In a robot's wrist, a motor drives the tilt axis through a row of spur gears. This part holds the motor and the gears' pins on the housing's flat side. Datum: tilt axis and that flat side; distances run backward, in mm.

- Gears, module 1.25, in a straight row: 40 teeth on the tilt axis, two idlers of 52, then 40 on the motor. Their undersides are 12 above the housing.
- The idler pins have 8 mm ends. An M5 screw through each one's 5.5 bore clamps pin and plate to the housing.
- Motor: 50 mm spigot, 3 high, four M4 screws from its own side on a 70 circle. It stands in a 62 square opening centred at 180.
- A reducer's flange ends at 50. The cover's inside wall is at 216 behind and 54 to each side, with corners of radius 32.
- The mesh at the tilt axis needs adjusting at assembly.
- Peak motor torque 3.8 N m. The gears run in oil; plate and motor are bedded in flange sealant and keep it out of the motor's opening. 800 a year.

What matters here is the distance between holes. The gears ask for pins at 57.5 and 122.5 mm and the motor at 180 mm. Boring the 50 mm pilot and reaming both 8 mm holes in one set-up fixes two of the three meshes by machining alone. All are cut from the housing's side, where the motor enters, so the pilot's 0.6 mm lead-in is there too and leaves 2.4 of the spigot's 3 mm in the fit. With the lead-in on the gears' side, the spigot would have to start in a sharp edge. The plate is otherwise the same either way up, so it must be fitted with the lead-in toward the motor.

The third, at the tilt axis, is set by sliding the whole plate. Its four M4 screws have 4.5 mm holes for that, and stand outside the motor's opening.

The blank is laser-cut from S235, 163 × 92 mm. It ends 1 mm from the reducer and 2 mm from the cover behind, and its 24 mm corners clear the cover's. Behind the motor's opening that leaves barely 3 mm of land for the sealant. At 6 mm thick it gives the motor's M4 screws enough thread, and with a 4 mm screw head on top it still passes 2 mm under the gears. The load is light: 3.8 / 0.025 = 152 N at the teeth.

CAD program (build123d, mm):

```python
"""Motor 5 plate. The tilt axis is at x = 0 and backward is -x; z = 0 is drawn on the housing's flat side."""

import math
from collections import namedtuple
from dataclasses import dataclass
from build123d import *

LEAD_IN = 0.6
PITCH = {3: 0.5, 4: 0.7, 5: 0.8, 6: 1, 8: 1.25, 10: 1.5, 12: 1.75, 14: 2, 16: 2}
CLEAR = {3: 3.4, 4: 4.5, 5: 5.5, 6: 6.6, 8: 9, 10: 11, 12: 13.5, 16: 18.5}
TOP = Plane.XY  # x, y; z
UNDER = Plane((0, 0, 0), (1, 0, 0), (0, 0, -1))  # x, -y; -z
STANDING = (Align.CENTER, Align.CENTER, Align.MIN)


def polar(radius, angle, at=(0, 0)):
    return at[0] + radius * math.cos(math.radians(angle)), at[1] + radius * math.sin(math.radians(angle))


def circle_of(pcd, count, start=0, at=(0, 0)):
    return [polar(pcd / 2, start + 360 * k / count, at) for k in range(count)]


def grid(us, vs):
    return [(u, v) for u in us for v in vs]


def oblong(u0, u1, v0, v1, radius=0):
    return [(u0, v0, radius), (u1, v0, radius), (u1, v1, radius), (u0, v1, radius)]


Motor = namedtuple("Motor", "side corners spigot spigot_h pcd screw flange length shaft reach torque rpm grams")
SMALL_MOTOR = Motor(60, 77.6, 50, 3, 70, 4, 7, 106, 12, 20, 1.27, (3000, 5000), 1500)
IDLER_BEARING = (8, 19, 6)
Gear = namedtuple("Gear", "module teeth width bore hub_d hub", defaults=(0, 0))
WRIST_PINION, WRIST_IDLER, WHEEL_5 = Gear(1.25, 32, 9, SMALL_MOTOR.shaft, 19.5, 6), Gear(1.25, 52, 8, 17), Gear(1.25, 40, 9, SMALL_MOTOR.shaft)
PINION_5 = WRIST_PINION._replace(teeth=WHEEL_5.teeth)


def centres(a, b):
    return a.module * (a.teeth + b.teeth) / 2


IDLERS_5 = (-centres(WHEEL_5, WRIST_IDLER), -centres(WHEEL_5, WRIST_IDLER) - centres(WRIST_IDLER, WRIST_IDLER))
MOTOR_5_X = IDLERS_5[1] - centres(PINION_5, WRIST_IDLER)
MOTOR_PLATE_T, MOTOR_PLATE_W = 6, 92
PLATE_5, PLATE_5_SCREWS = (-214, -51), grid((-190, -100), (-39, 39))


def outline(points):
    """A sketch through corners (u, v); a third number rounds that corner."""
    if not isinstance(points, list):
        return points
    if sum(a[0] * b[1] - a[1] * b[0] for a, b in zip(points, points[1:] + points[:1])) < 0:
        points = points[::-1]
    with BuildSketch() as sketch:
        Polygon(*[p[:2] for p in points], align=None)
        for p in points:
            if p[2:] and p[2]:
                fillet(sketch.vertices().sort_by_distance((p[0], p[1], 0))[0], p[2])
    return sketch.sketch


def slab(plane, points, start, end, mode=Mode.ADD):
    """Extrudes an outline between two heights over the plane."""
    extrude(plane.offset(start) * outline(points), end - start, dir=plane.z_dir, mode=mode)


def rods(plane, points, d, start, end, mode=Mode.ADD):
    with Locations(*[plane.location * Pos(u, v, min(start, end)) for u, v in points]):
        Cylinder(d / 2, abs(end - start), align=STANDING, mode=mode)


def pierce(points, d, start, end, plane=TOP):
    rods(plane, points, d, start, end, Mode.SUBTRACT)


def turned(plane, profile, at=(0, 0), mode=Mode.ADD):
    """Revolves corners (radius, height) about the plane's normal."""
    centre = plane.from_local_coords((*at, 0))
    revolve(Plane(centre, plane.x_dir, -plane.y_dir) * outline(profile), Axis(centre, plane.z_dir), mode=mode)


@dataclass
class Seat:
    """A round seat. With a mouth it is a fit, H7, with a lead-in at that height. cored: the hole that is there before."""
    d: float
    top: float
    floor: float
    at: tuple = (0, 0)
    cored: float = 0
    mouth: float = None
    lead_in: float = LEAD_IN

    def sweep(self, plane):
        r = self.d / 2
        wall = [(r, self.top)] if self.mouth is None else [(r, self.mouth - self.lead_in), (r + self.lead_in + 0.2, self.mouth + 0.2), (r - 1, self.mouth + 0.2), (r - 1, max(self.top, self.mouth + 1))]
        turned(plane, [(0, self.floor), (r, self.floor), *wall, (0, wall[-1][1])], self.at)


@dataclass
class Holes:
    """Drilled, reamed or tapped holes. sink: diameter and floor of a counterbore or spot face."""
    points: list
    d: float
    top: float
    floor: float
    kind: str = "drill"
    sink: tuple = None
    pitch: float = None
    point: float = 140

    @property
    def lead(self):
        return self.pitch or PITCH[self.d]

    @property
    def pilot(self):
        """Diameter and floor of the drilled hole."""
        if self.kind == "tap":
            return round(self.d - self.lead + 0.01, 1), self.floor - 2 * self.lead
        return (self.d - 0.2, self.floor - 1) if self.kind == "ream" else (self.d, self.floor)

    def sweep(self, plane):
        d, floor = self.pilot
        profile = [(0, floor - d / 2 / math.tan(math.radians(self.point / 2))), (d / 2, floor)]
        if self.kind != "drill":
            profile += [(d / 2, self.floor), (self.d / 2, self.floor)]
        if self.sink:
            profile += [(self.d / 2, self.sink[1]), (self.sink[0] / 2, self.sink[1])]
        with BuildPart() as hole:
            turned(TOP, profile + [(profile[-1][0], self.top + 0.5), (0, self.top + 0.5)])
        with Locations(*[plane.location * Pos(u, v) for u, v in self.points]):
            add(hole.part)


def tapped(points, size, face, depth):
    return Holes(points, size, face, face - depth, "tap")


def machine(sides):
    for plane, features in sides:
        with BuildPart() as chips:
            for feature in features:
                feature.sweep(plane)
        add(chips.part, mode=Mode.SUBTRACT)


def motor_holes(motor, at=(0, 0)):
    return circle_of(motor.pcd, 4, 45, at)


def motor_plate_cuts(motor_x, idlers):
    """All from the housing's side, where the motor's spigot enters and needs the lead-in."""
    return [(UNDER, [Seat(SMALL_MOTOR.spigot, 0, -MOTOR_PLATE_T - 0.5, (motor_x, 0), SMALL_MOTOR.spigot - 2, 0), tapped(motor_holes(SMALL_MOTOR, (motor_x, 0)), 4, 0, MOTOR_PLATE_T + 1.5),
                     Holes([(x, 0) for x in idlers], IDLER_BEARING[0], 0, -MOTOR_PLATE_T - 1, "ream")])]


PLATE_5_CUTS = motor_plate_cuts(MOTOR_5_X, IDLERS_5)


def motor_plate_blank(ends, screws, motor_x):
    with BuildPart() as plate:
        slab(TOP, oblong(*ends, -MOTOR_PLATE_W / 2, MOTOR_PLATE_W / 2, 24), 0, MOTOR_PLATE_T)
        pierce(screws, CLEAR[4], 0, MOTOR_PLATE_T)
        pierce([(motor_x, 0)], SMALL_MOTOR.spigot - 2, 0, MOTOR_PLATE_T)
    return plate.part


with BuildPart() as plate:
    add(motor_plate_blank(PLATE_5, PLATE_5_SCREWS, MOTOR_5_X))
    machine(PLATE_5_CUTS)

result = plate.part
```
